Datum for this heated lid plate: pan axis and the plane where it meets the lower pan's rim, heights upward; angles anticlockwise from the rear, seen from above.

- Lower pan: floor 30 below, wall radius 178 there and 186 at the rim; flat rim, radius 188 to 198. Leave 5 mm between faces when shut.
- Lid: bosses cored 2.9 at radius 186.5, every 54° from 45° to 315°, with 1 mm washers whose undersides are at 7.5. Lid wall: inner radius 197, edge at 3.5. A hood fills ±34° at the rear; the hand is at the front. The hinge lets the lid rise 22 level, and open 100°.
- Heater: 6.6 mm tube, loops of radius 140 and 60, legs at y ±18 in front.
- Thermostat: 16 mm cap, radius 114, 255°; M3 screws 24 apart radially, through a bracket 3.8 above the cap's face.
- Fuse clip: M3, radius 79, 255°; it presses a 6.5 mm fuse onto the back at radius 93.
- Earth: M4, radius 114, 0°.
- Shield: M4, radius 100, 80°, 180°, 280°, 16 off the back.

Runs at 190 °C. Steam must leave outside the lid. 100,000 a year.

Steam decides the edge. The rim runs out to radius 199, under the lid's edge, so vapour comes out below the shell, not inside it. Two vents, 60 × 1 mm, sit at 45° either side of the rear, clear of hood and hand.

The plate is a 2.5 mm die casting in aluminium A380, non-stick coated. Its face hangs 25 mm into the pan, and its wall keeps 5 mm or more from the pan's wall.

Between face and rim runs a gutter 5 mm high, which holds the first drips when the lid stands open. Its back rises inside the lid's wall and meets the six washers. The screws pass through radial slots with 0.8 mm of room each way; the plate grows 186.5 × 23×10⁻⁶ × 170 K = 0.73 mm there.

The heater is staked into a cast channel. Drafted bosses take the thermostat, clip, earth and shield. The central rib that feeds the casting is trimmed level with the gutter's back.

The model, in CadQuery:

```python
"""Upper plate, drawn with its back on z = 0, which is 22.5 below the brief's datum plane; +x is the rear."""

from math import cos, radians, sin, sqrt, tan
import cadquery as cq

PLATE_T = 2.5
UPPER_R = 199
CAST_DRAFT = 2
FACE_R = 178
UPPER_DROP, UPPER_INSET = 25, 4  # the upper face hangs into the pan and lies level on food 5 to 27 thick
GUTTER_R0, GUTTER_R1, GUTTER_H = 181, 191.5, 5  # a gutter round the upper plate; its back stands up inside the lid's wall
VENT_W, VENT_H, VENT_ANGLE = 60, 1, 45  # two steam vents in the upper rim, clear of hood and hand
GATE_L, GATE_T = 84, 3  # centre rib through which the plate is cast; it is trimmed level with the plate's highest point
HEATER_R, LOOP_R, LEG_Y, HEATER_BEND = 140, 60, 18, 20  # one tube makes an outer and an inner loop
HEATER_D = 6.6
HEATER_Z = 4.3
HEATER_GAP = 10
CHANNEL_T, CHANNEL_GAP, STAKE = 1.8, 60, 30  # the channel's lips are staked 30 degrees over the tube
GROWTH = 0.8  # the plates' screws sit in radial slots, with this room each way for the hot plate to grow
RIM_R = 186.5


def polar(r, angle):
    return r * cos(radians(angle)), r * sin(radians(angle))


SHIELD_Z = 16
SHIELD_POSTS = [polar(100, a) for a in (80, 180, 280)]
STAT_R, FUSE_R, SENSE = 114, 93, -105  # thermostat and fuse lie side by side
STAT_D = 16
STAT_PITCH = 24
BOSS_H, SEAT_H = 6, 2.5  # its whole cap lies on a seat with heat paste; the screws spring its bracket 0.3 down onto two bosses
STAT_SCREWS = [polar(STAT_R + i * STAT_PITCH / 2, SENSE) for i in (-1, 1)]
CLIP_REACH = 14
CLIP_AT = polar(FUSE_R - CLIP_REACH, SENSE)
EARTH_AT = (114, 0)
EARTH_H = 12
TAPS = {4: (3.3, 10.5, 9.2), 3: (2.5, 6.4, 5.5)}  # M4 and M3: drill, its depth, the tap's depth


def outline(*corners):
    """A sketch through corners (u, v) or (u, v, fillet radius)."""
    points = [c[:2] for c in corners]
    sketch = cq.Sketch().polygon(points + points[:1])
    for c in corners:
        if len(c) == 3:
            corner = cq.selectors.NearestToPointSelector((c[0], c[1], 0))
            sketch = sketch.reset().vertices(corner).fillet(c[2])
    return sketch.reset()


def boss(places, d, high):
    """Drafted pegs, d across at height high, widening toward the plate."""
    peg = cq.Solid.makeCone(d / 2 + high * tan(radians(CAST_DRAFT)), d / 2, high)
    return cq.Workplane("XY").pushPoints(places).eachpoint(lambda loc: peg.moved(loc))


def blade(length, thick, tip, root, draft):
    """A drafted rib, length x thick at height tip."""
    grow = 2 * abs(root - tip) * tan(radians(draft))
    return (
        cq.Workplane("XY", origin=(0, 0, root))
        .rect(length + grow, thick + grow)
        .workplane(offset=tip - root)
        .rect(length, thick)
        .loft(ruled=True)
    )


def heater_path():
    """From the rear round the outer loop, inward at the front, round the inner loop, and back on the other side"""
    bend_y = LEG_Y + HEATER_BEND
    r0, r1 = HEATER_R - HEATER_BEND, LOOP_R + HEATER_BEND
    x0, x1 = -sqrt(r0 ** 2 - bend_y ** 2), -sqrt(r1 ** 2 - bend_y ** 2)  # centres of the bends
    outer_x, outer_y = x0 * HEATER_R / r0, bend_y * HEATER_R / r0
    inner_x, inner_y = x1 * LOOP_R / r1, bend_y * LOOP_R / r1
    return (
        cq.Workplane("XY", origin=(0, 0, HEATER_Z))
        .moveTo(*polar(HEATER_R, -HEATER_GAP))
        .threePointArc((0, -HEATER_R), (outer_x, -outer_y))
        .tangentArcPoint((x0, -LEG_Y), relative=False)
        .lineTo(x1, -LEG_Y)
        .tangentArcPoint((inner_x, -inner_y), relative=False)
        .threePointArc((LOOP_R, 0), (inner_x, inner_y))
        .tangentArcPoint((x1, LEG_Y), relative=False)
        .lineTo(x0, LEG_Y)
        .tangentArcPoint((outer_x, outer_y), relative=False)
        .threePointArc((0, HEATER_R), polar(HEATER_R, HEATER_GAP))
        .wire()
    )


def channel():
    """The heater's channel, its lips staked over the tube"""
    inner, outer = HEATER_D / 2, HEATER_D / 2 + CHANNEL_T
    x, y = polar(1, -HEATER_GAP)
    (lip_x, lip_y), (mid_x, mid_y) = polar(outer, STAKE), polar(outer, STAKE / 2)
    in_x, in_y = polar(inner, STAKE)
    ring = (
        cq.Workplane(cq.Plane(origin=(HEATER_R * x, HEATER_R * y, HEATER_Z), xDir=(x, y, 0), normal=(y, -x, 0)))
        .moveTo(-outer - 1.3, -HEATER_Z)
        .lineTo(outer + 1.3, -HEATER_Z)  # with a flared foot
        .lineTo(outer + 0.3, 1 - HEATER_Z)
        .lineTo(outer, 0)
        .threePointArc((mid_x, mid_y), (lip_x, lip_y))
        .lineTo(in_x, in_y)
        .threePointArc((0, -inner), (-in_x, in_y))
        .lineTo(-lip_x, lip_y)
        .threePointArc((-mid_x, mid_y), (-outer, 0))
        .lineTo(-outer - 0.3, 1 - HEATER_Z)
        .close()
        .sweep(heater_path())
    )
    # the gap is 60 x 60 at the plate and widens upward
    gap = blade(60, CHANNEL_GAP, 0, 15, -4) if False else (
        cq.Workplane("XY")
        .rect(60, CHANNEL_GAP)
        .workplane(offset=15)
        .rect(60 + 30 * tan(radians(4)), CHANNEL_GAP + 30 * tan(radians(4)))
        .loft(ruled=True)
    )
    return ring.cut(gap.translate((HEATER_R, 0, 0)))


# A plate's bosses as (places, height, thread).
TAPPED = [(SHIELD_POSTS, SHIELD_Z, 4), ([EARTH_AT], EARTH_H, 4), (STAT_SCREWS + [CLIP_AT], BOSS_H, 3)]


def plate(dish, top):
    """A dish with what its back carries: channel, gate rib, thermostat seat and bosses"""
    part = dish.union(channel()).union(blade(GATE_T, GATE_L, top, 0, CAST_DRAFT))
    part = part.union(boss([polar(STAT_R, SENSE)], STAT_D + 5, SEAT_H))
    for places, high, thread in TAPPED:
        part = part.union(boss(places, 2 * thread, high))
    level = [face for face in part.faces("|Z").vals() if abs(face.Center().z) < 0.1]
    back = max(level, key=lambda face: face.Area())
    roots = sorted(back.innerWires(), key=lambda wire: wire.Length())[:-1]
    part = part.newObject([edge for root in roots for edge in root.Edges()]).fillet(0.8)
    for places, high, thread in TAPPED:
        drill, depth, tap = TAPS[thread]
        part = (
            part.copyWorkplane(cq.Workplane("XY", origin=(0, 0, high)))
            .pushPoints(places)
            .hole(thread, tap)
            .pushPoints(places)
            .hole(drill, depth)
        )
    return part


def make_upper_plate():
    """Its rim covers the lid's edge, so that steam leaves outside the shell."""
    t, land, face_r = PLATE_T, UPPER_DROP - PLATE_T, FACE_R - UPPER_INSET
    floor = land + GUTTER_H
    profile = outline((0, -t), (face_r, -t, 10 + t), (GUTTER_R0, floor, 1), (GUTTER_R1 - 0.4, floor, 0.8), (GUTTER_R1, land, 0.8),
                      (UPPER_R - 0.2, land), (UPPER_R, land + t), (GUTTER_R1 + t, land + t, 0.8), (GUTTER_R1 + t - 0.4, floor + t, 1),
                      (GUTTER_R0 - 2, floor + t, 1 + t), (face_r - 2, 0, 10), (0, 0))
    dish = cq.Workplane("XZ").placeSketch(profile).revolve(360, (0, 0, 0), (0, 1, 0))
    vent = blade(24, VENT_W, land + VENT_H, land - 1, 30).translate((UPPER_R, 0, 0))
    for angle in (-VENT_ANGLE, VENT_ANGLE):
        dish = dish.cut(vent.rotate((0, 0, 0), (0, 0, 1), angle))
    slots = (
        cq.Workplane("XY", origin=(0, 0, floor))
        .polarArray(RIM_R, 45, 270, 6)
        .slot2D(2 * GROWTH + 3.8, 3.8)
        .extrude(t)
    )
    return plate(dish.cut(slots), floor + t)


result = make_upper_plate()
```
